The landing legs of a firefighting drone are bolted across the ends of its two aluminium box beams. The beams are 25 × 50 mm outside with 2.5 mm walls, and tightening the bolts would crush them. I need something in each beam end that prevents this and also closes the end.

Measured from the beam's end face: two M6 bolts cross the 25 mm width 26 mm in, 11 mm above and below mid-height. At the front ends, two 2.9 × 13 mm tapping screws come down through a 2 mm bracket and the top wall, 35 mm in and 5 mm either side of the middle. They hold the nose and need something to bite in.

The beams get wet. They drain at the rear ends through a 4 mm hole in the bottom wall, 55 mm in, which must stay open. One part should fit all four ends, either way up. We need 400 a year.

The part must fill the beam where the bolts pass, and hold tapping screws. Acetal does both, takes up hardly any water and mills quickly. At 400 a year a mould isn't needed.

The body is 19.8 × 44.6 mm in a 20 × 45 mm bore. It slides in by hand, and the walls close only 0.1 mm a side before they bear on it. It reaches 50 mm into the beam, well past the bolts and the nose screws, and stops 3 mm short of the drain hole's edge. Its long edges and inner end have 1 mm chamfers to lead it in.

The bolt holes are 7 mm, so small errors in the beam's drilling don't jam the M6 bolts. The screw pilots are 2.3 mm wide and 13 mm deep, and pass the bolt holes with over 4 mm of material between. They are drilled from top and bottom, so the plug can't be put in wrong way up.

A 2 mm cap with the beam's own outline closes the end and stops the plug at its depth.

The part in OpenSCAD (millimetres):

```openscad
/*
Beam plug. Closes a beam's end and keeps the leg bolts from crushing it.

The origin lies midway between the two leg bolts, 26 mm inside the beam's end face, and y points out of the beam.
LEG_Y and NOSE_SCREW_Y are measured from the middle of the beam's length.
*/

$fn = 96;

BEAM_W = 25;
BEAM_H = 50;
BEAM_WALL = 2.5;
BEAM_R = 2;
BEAM_L = 932;
PLUG_L = 50;
PLUG_CAP = 2;
LEG_Y = 440;
SADDLE_BOLT = 11;
NOSE_SCREW_Y = -431;
NOSE_SCREW_X = [-5, 5];
PILOT_HOLE = 2.3;

PLUG_W = BEAM_W - 2 * BEAM_WALL - 0.2;
PLUG_H = BEAM_H - 2 * BEAM_WALL - 0.4;
PLUG_END = BEAM_L / 2 - LEG_Y;
PLUG_EDGE = 1;
PLUG_HOLE = 7;
PLUG_PILOT = 13;
EPS = 0.01;

// A block centred on the y axis, from y0 to y1.
module block(w, h, y0, y1) {
    translate([-w / 2, y0, -h / 2])
        cube([w, y1 - y0, h]);
}

// A hole down from the origin, open at the top.
module drill(d, depth) {
    translate([0, 0, -depth])
        cylinder(d = d, h = depth + EPS);
}

// The plug's body, chamfered along its length and around its inner end.
module body() {
    inner = PLUG_END - PLUG_L;
    outer = PLUG_END + EPS;
    hull() {
        block(PLUG_W, PLUG_H - 2 * PLUG_EDGE, inner + PLUG_EDGE, outer);
        block(PLUG_W - 2 * PLUG_EDGE, PLUG_H, inner + PLUG_EDGE, outer);
        block(PLUG_W - 2 * PLUG_EDGE, PLUG_H - 2 * PLUG_EDGE, inner, outer);
    }
}

module cap() {
    translate([0, PLUG_END + PLUG_CAP, 0])
        rotate([90, 0, 0])
            linear_extrude(PLUG_CAP)
                offset(r = BEAM_R)
                    square([BEAM_W - 2 * BEAM_R, BEAM_H - 2 * BEAM_R], center = true);
}

difference() {
    union() {
        body();
        cap();
    }

    // leg bolts
    for (z = [-SADDLE_BOLT, SADDLE_BOLT])
        translate([PLUG_W / 2, 0, z])
            rotate([0, 90, 0])
                drill(PLUG_HOLE, PLUG_W + EPS);

    // nose screws, from above and below
    for (x = NOSE_SCREW_X, turn = [0, 180])
        translate([x, -NOSE_SCREW_Y - LEG_Y, 0])
            rotate([turn, 0, 0])
                translate([0, 0, PLUG_H / 2])
                    drill(PILOT_HOLE, PLUG_PILOT);
}
```
